- Closes the rear of a small two-drawer chest, keeps it square, and stops the drawers when they are pushed shut.
- Datum: floor and front edge of the chest.
- The sides have rebates for it, open to the rear. Their floors are 48 mm apart, and their shoulders lie 34 mm behind the front edge. The clear width in front of the shoulders is 46 mm.
- Bottom board's upper face at 2.5 mm, top board's underside at 41 mm. Both boards and the sides run back to 38 mm.
- A divider, 20.5 to 23 mm high, ends at 34 mm.
- The sides are solid wood with upright grain; the boards' grain runs across the chest.
- Load: a 10 N push from a drawer.
- Indoors, 30 to 60 % humidity.
- Quantity: 5,000 a year.

Neither the height nor the width of this opening changes with humidity, since the grain runs along both. A solid wooden panel would change: across 38.5 mm, up to 2 % is 0.8 mm, pulling at its glue lines. Plywood stays still, so it can be glued all round.

The panel is 38.5 mm high, the full distance between the boards, and so squares the case. It is 47.8 mm wide, which leaves 0.1 mm for glue at each side and 0.9 mm of bearing on each shoulder.

At 2 mm thick it ends 2 mm inside the rear edge. Its upper and lower edges alone give 2 × 47.8 × 2 = 191 mm² of glue, so a 10 N push makes 0.05 MPa. It is a plain rectangle, crosscut from ripped sheet against a stop.

CAD program (FreeCAD, mm):

```python
"""Chest back. Fills the opening from bottom to top, and so squares the case.

Drawn lying on its rear face, from its own corner: x runs across the chest, y up, z forward.
In the chest, y = 0 is 2.5 mm above the floor and z = 0 is 36 mm behind the front edge.
"""

import FreeCAD as App
import Part
from FreeCAD import Vector

HEIGHT = 46  # of the whole desk that the chest belongs to
CASE_W = 51  # chest, over its sides
BOARD_T = 2.5
PLY_T = 2  # chest back and drawer floors, of birch plywood that does not move with the seasons
HOUSING = 1  # depth of all grooves and rebates
GLUE = 0.1  # room between each side edge and the floor of its rebate
CHEST_H = HEIGHT - BOARD_T  # the desk's top, one board thick, lies on the chest
LIP = BOARD_T - HOUSING
SPAN = CASE_W - 2 * LIP
CHEST_BACK = (SPAN - 2 * GLUE, CHEST_H - 2 * BOARD_T, PLY_T)

result = Part.makeBox(*CHEST_BACK)
Part.show(result)
```
